Ballast for the rear of a walk-behind glass lifter. Positions are from the front tie rod's axis, rearward and upward.

- Mass: about 500 kg in all, half on each side, within 180 mm of width per side.
- Two tie rods of 30 mm diameter carry the ballast, at (0, 0) and (327, 0).
- A square leg socket, 70 mm wide, passes sideways through the space, centred at (-215, -285).
- A bulkhead in front leans 14° rearward; its face passes through (-319, -292).
- The steered drive wheel, its motor and their cables move behind and below. Keep above -120 from 80 rearward, and above a line from there down to (-120, -300).
- Top limit: the deck at 108. Rear limit: 380. Bottom limit: -300.
- Fitted by hand from the side; two people lift each piece.
- Wet, dusty sites.
- 150 machines a year.

500 kg can't be handled in two lumps, so each side becomes a stack. Nine plates of 20 mm fill the 180 mm exactly, and each weighs 27.6 kg (1,756 cm² x 2 cm x 7.85 g/cm³), a fair lift for two people. Eighteen make 496 kg.

All are the same laser-cut S235 plate, coated. A casting would need a pattern, and plate needs none.

The outline takes what room there is. The front edge follows the leaning bulkhead at 10 mm. The top ends level with the deck. The underside rises in a slope and a 150 mm radius to clear the swinging drive. A notch 84 mm wide, open at the bottom, passes the leg socket with 7 mm at each side and 5 mm above.

Two 31 mm holes slide over the 30 mm rods, with enough play to push nine plates on one after another.

The model, in OpenSCAD:

```openscad
// Counterweight. x runs rearward from the machine's front axle and y up from the ground, so the brief's datum, the front tie rod, is at (1340, 480).

$fn = 360;

CLEARANCE = 150;
FLOOR_T = 10;
FLOOR_Z = CLEARANCE + FLOOR_T;
PIVOT = [1418, 1366];
LEAN = 14;
MAST_W = 200;
TAIL_X = 1714;
ARCH_Z = 366;
DECK_Z = 588;
ARCH_FOOT = [1213, 188];
ARCH_CORNER = 1400;
ARCH_R = 150;
WEIGHT_T = 20;
TIE_RODS = [[1340, 480], [1667, 480]];
TIE_D = 30;
SOCKET_X = 1125;
SOCKET = 70;
LEG_Z = FLOOR_Z + SOCKET / 2;
eps = 0.01;

// x of the bulkhead's rear face at height z. The lifter's mast, MAST_W deep and with its axis through PIVOT, leans against this face.
function bulkhead_x(z) = PIVOT[0] - MAST_W / 2 / cos(LEAN) - (PIVOT[1] - z) * tan(LEAN);

function xy(c) = [c[0], c[1]];
function unit(v) = v / norm(v);

// Points of the arc of radius r that rounds corner p between its neighbours a and b.
function rounded(a, p, b, r) =
    let (
        u = unit(a - p),
        v = unit(b - p),
        half = acos(u * v) / 2,
        centre = p + unit(u + v) * r / sin(half),
        start = p + u * r / tan(half) - centre,
        a0 = atan2(start[1], start[0]),
        sweep = (180 - 2 * half) * sign(cross(-u, v)),
        n = ceil($fn * abs(sweep) / 360)
    )
    [for (i = [0 : n]) centre + r * [cos(a0 + sweep * i / n), sin(a0 + sweep * i / n)]];

// A polygon; each corner [x, y, r] is rounded.
module outline(corners) {
    n = len(corners);
    polygon([
        for (i = [0 : n - 1])
            each rounded(xy(corners[(i + n - 1) % n]), xy(corners[i]), xy(corners[(i + 1) % n]), corners[i][2])
    ]);
}

module holes(d, centres) {
    for (c = centres)
        translate([c[0], c[1], -eps])
            cylinder(d = d, h = WEIGHT_T + 2 * eps);
}

module counterweight() {
    low = ARCH_FOOT[1];
    notch = SOCKET / 2 + 7;
    roof = LEG_Z + SOCKET / 2 + 5;
    difference() {
        linear_extrude(height = WEIGHT_T)
            outline([
                [bulkhead_x(low) + 10, low, 5],
                [SOCKET_X - notch, low, 3],
                [SOCKET_X - notch, roof, 10],
                [SOCKET_X + notch, roof, 10],
                [SOCKET_X + notch, low, 3],
                [ARCH_FOOT[0], ARCH_FOOT[1], 10],
                [ARCH_CORNER, ARCH_Z, ARCH_R],
                [TAIL_X, ARCH_Z, 5],
                [TAIL_X, DECK_Z, 5],
                [bulkhead_x(DECK_Z) + 10, DECK_Z, 5]
            ]);
        holes(TIE_D + 1, TIE_RODS);
    }
}

counterweight();
```
